We need the lid of a robot vacuum's dust bin. Datum: middle of the bin's front face, at its rim.

The rim is 70 mm wide for 43.6 back, then 270 wide, and ends in a 167.6 mm arc centred 51.4 ahead. A latch needs a gap 25 wide from 95.6 back. The lid hinges 3.9 ahead at rim height, on 2 × 12 pins in ears 27.5 to 31.5 either side, and opens 120 degrees. Runners pass 9.15 above the rim.

Inside, foam round the wall must be pressed to 5.5 below the rim, and a 100 × 36 filter, centred 69.6 back, held down at 3.8 above. Together they push back with about 10 N. Air leaves through the face 43.6 back, by a port 52 × 14 centred 78 left at rim height. Suction is 2,300 Pa. The bin offers a 2 mm ledge, its rear edge 111.5 back, 14.5 to 34.5 left. Under it the bin's wall, 1.6 thick all round, steps in to 106.1 back, as room for the finger. Opened by finger; 100,000 yearly.

Suction on roughly 15,000 mm² pulls the lid down with about 35 N, so it needs a stiff rim more than a strong catch. I mould it in ABS as an upturned tray, 9 mm high with a 2 mm top.

A skirt inside the rim reaches down 5.5 mm and presses the foam, except at the port. There it is cut away, and the lid forms the port's upper half. Six small pads hold the filter, and air passes between them.

Two 6 mm knuckles take the hinge pins. The leaf beside them has a heel that meets the bin's front face at 120 degrees, so the lid rests open.

The catch is a spring arm 12 mm wide and 1.3 mm thick with a square 0.6 mm barb, and a lip below it for the finger. Over 9 mm of length, releasing it strains the root by 1.5 × 1.3 × 0.6 / 81 = 1.4%, which ABS stands. A window above the barb lets the mould form it without a slide.

The part in CadQuery (millimetres):

```python
"""Bin lid. It swings open at the nose once a finger has pulled back its catch.

The origin is the robot's centre on the floor; x runs left, y back and z up. The brief's datum lies at (0, 51.4, 60).
"""

import math
import cadquery as cq

SIDES = (1, -1)  # left, right
DRAFT = 0.5
THIN = 2  # the lid's top, the filter tray and the bin's ledge
LID_CATCH = (12, 1.3, 0.6)  # width, thickness, bite
PORT = (52, 14)  # both air ports of the bin
MOUTH_Y = 48
FAN_AT = (78, 62)
OUTLET_Z = 60
GASKET_GAP = 3.6
BIN_R = 167.6
BIN_FRONT = 95
BIN_RIM_Z = 60
LID_TOP = 69
BIN_NOSE_HALF, BIN_NOSE_Y, TRAY_Z = 35, MOUTH_Y + GASKET_GAP - 0.2, 50.5  # at the rim, which leans out by that 0.2; 0.41 l under the tray
FILTER, FILTER_Y = (100, 36, 10), 121
TRAY_SEAL_T, FILTER_SEAL_T, SQUEEZE = 3, 2, 0.33  # foam
FILTER_Z = TRAY_Z + THIN + FILTER_SEAL_T * (1 - SQUEEZE)
LATCH_POCKET = (12.5, 147)  # half width, front
HINGE_PIN = (2, 12)  # diameter, length
LID_PIVOT, LID_OPEN, KNUCKLE_D = (BIN_NOSE_Y - 3.9, BIN_RIM_Z), 120, 6  # y, z
LID_KNUCKLE, BIN_EAR = (18, 27.2), (27.5, 31.5)  # from and to along the hinge
LID_CATCH_AT, DENT = (24.5, 163), (20, 157.5)  # width and floor of the finger's room behind the catch
FAR = 400


def tan(degrees):
    return math.tan(math.radians(degrees))


def block(x0, x1, y0, y1, z0, z1, draft=DRAFT):
    """A rectangle, laid at z0 and drawn to z1; it narrows on the way by the draft."""
    return (
        cq.Workplane("XY", origin=((x0 + x1) / 2, (y0 + y1) / 2, z0))
        .rect(x1 - x0, y1 - y0)
        .extrude(z1 - z0, taper=draft)
    )


def bin_plan(by, z):
    """At the rim, drawn in by that much."""
    nose, nose_y, front, r = BIN_NOSE_HALF - by, BIN_NOSE_Y + by, BIN_FRONT + by, BIN_R - by
    corner, inner = 3.5 - by, 3 + by
    # centre of the outer corner's round, and where that round meets the rear arc
    cy = front + corner
    cx = math.sqrt((r - corner) ** 2 - cy**2)
    ax, ay = cx * r / (r - corner), cy * r / (r - corner)
    return (
        cq.Workplane("XY", origin=(0, 0, z))
        .moveTo(corner - nose, nose_y)
        .lineTo(nose - corner, nose_y)
        .tangentArcPoint((nose, nose_y + corner), relative=False)
        .lineTo(nose, front - inner)
        .tangentArcPoint((nose + inner, front), relative=False)
        .lineTo(cx, front)
        .tangentArcPoint((ax, ay), relative=False)
        .threePointArc((0, r), (-ax, ay))
        .tangentArcPoint((-cx, front), relative=False)
        .lineTo(-nose - inner, front)
        .tangentArcPoint((-nose, front - inner), relative=False)
        .lineTo(-nose, nose_y + corner)
        .tangentArcPoint((corner - nose, nose_y), relative=False)
        .close()
    )


def latch_pocket(grow=0):
    half, front = LATCH_POCKET
    return -half - grow, half + grow, front - grow, FAR


def dent(grow=0):
    """It runs down the rear wall beside the latch, under the lid's catch."""
    (x, _), (wide, floor) = LID_CATCH_AT, DENT
    return x - wide / 2 - grow, x + wide / 2 + grow, floor - grow, FAR


def bin_room(by, z0, z1, notches, draft=DRAFT):
    """The bin's plan less its notches, which widen as the plan narrows."""
    room = bin_plan(by, z0).extrude(z1 - z0, taper=draft)
    grow = by + abs(z1 - z0) * tan(draft)
    for notch in notches:
        room = room.cut(block(*notch(grow), z1, z0, draft))
    return room


ceiling, skirt = LID_TOP - THIN, TRAY_Z + THIN + TRAY_SEAL_T * (1 - SQUEEZE)
(y, z), r, (wide, thick, bite) = LID_PIVOT, KNUCKLE_D / 2, LID_CATCH
heel = (BIN_NOSE_Y + 0.06 - y) / math.cos(math.radians(LID_OPEN))  # meets the bin's nose when the lid is open

lid = bin_room(0, BIN_RIM_Z, LID_TOP, [latch_pocket])
lid = lid.union(bin_room(1.85, BIN_RIM_Z, skirt, [latch_pocket, dent]))  # this skirt presses the tray's seal
lid = lid.cut(bin_room(2.9, skirt, ceiling, [latch_pocket, dent], 0.7))

# air outlet through the front wall
outlet_floor = OUTLET_Z + PORT[1] / 2
flare = (outlet_floor - skirt) * tan(1)
x0, x1 = FAN_AT[0] - PORT[0] / 2, FAN_AT[0] + PORT[0] / 2
lid = lid.cut(
    cq.Workplane("XZ", origin=(0, BIN_FRONT - 1, 0))
    .polyline([(x0 - flare, skirt), (x1 + flare, skirt), (x1, outlet_floor), (x0, outlet_floor)])
    .close()
    .extrude(-5)
)
lid = lid.cut(block(*dent(), BIN_RIM_Z, ceiling))

# press the filter on its seal; the air passes between them
pads = [(x * (FILTER[0] / 2 - 3), FILTER_Y + s * (FILTER[1] / 2 - 0.8)) for x in (-1, 0, 1) for s in SIDES]
for px, py in pads:
    lid = lid.union(block(px - 2.5, px + 2.5, py - 0.7, py + 0.7, ceiling, FILTER_Z + FILTER[2]))

# leaf and knuckles of the hinge
lid = lid.union(block(-LID_KNUCKLE[1], LID_KNUCKLE[1], y + heel, BIN_NOSE_Y + 1, z, z + r, 0))
for s in SIDES:
    lid = lid.union(
        cq.Workplane("YZ", origin=(s * LID_KNUCKLE[0], 0, 0))
        .moveTo(y, z)
        .circle(r)
        .extrude(s * (LID_KNUCKLE[1] - LID_KNUCKLE[0]))
    )
for s in SIDES:
    lid = lid.cut(
        cq.Workplane("YZ", origin=(s * BIN_EAR[1], 0, 0))
        .moveTo(y, z)
        .circle((HINGE_PIN[0] - 0.04) / 2)
        .extrude(-s * HINGE_PIN[1])
    )

# catch with its finger lip
cx, cy = LID_CATCH_AT
lid = lid.cut(block(cx - wide / 2 - 0.2, cx + wide / 2 + 0.2, cy - 1.2, cy + 0.11, ceiling, LID_TOP, 0))
catch_z = BIN_RIM_Z - THIN
tip, lean = catch_z - 2.8, (ceiling - catch_z) * tan(0.7)
hook = (
    cq.Workplane("YZ", origin=(cx, 0, 0))
    .polyline(
        [
            (cy + lean, ceiling),
            (cy, catch_z),
            (cy - bite, catch_z),
            (cy - bite, catch_z - 0.6),
            (cy + 0.3, tip),
            (cy + thick, tip),
            (cy + thick + 2 * lean, ceiling),
        ]
    )
    .close()
    .extrude(wide, both=True)
    .intersect(block(cx - wide / 2, cx + wide / 2, cy - 6, cy + 6, ceiling, tip))
)
lip = block(cx - wide / 2 + 0.3, cx + wide / 2 - 0.3, cy + 0.3, cy + thick, BIN_RIM_Z - 4, TRAY_Z + THIN)
lid = lid.union(hook.union(lip))

result = lid
```
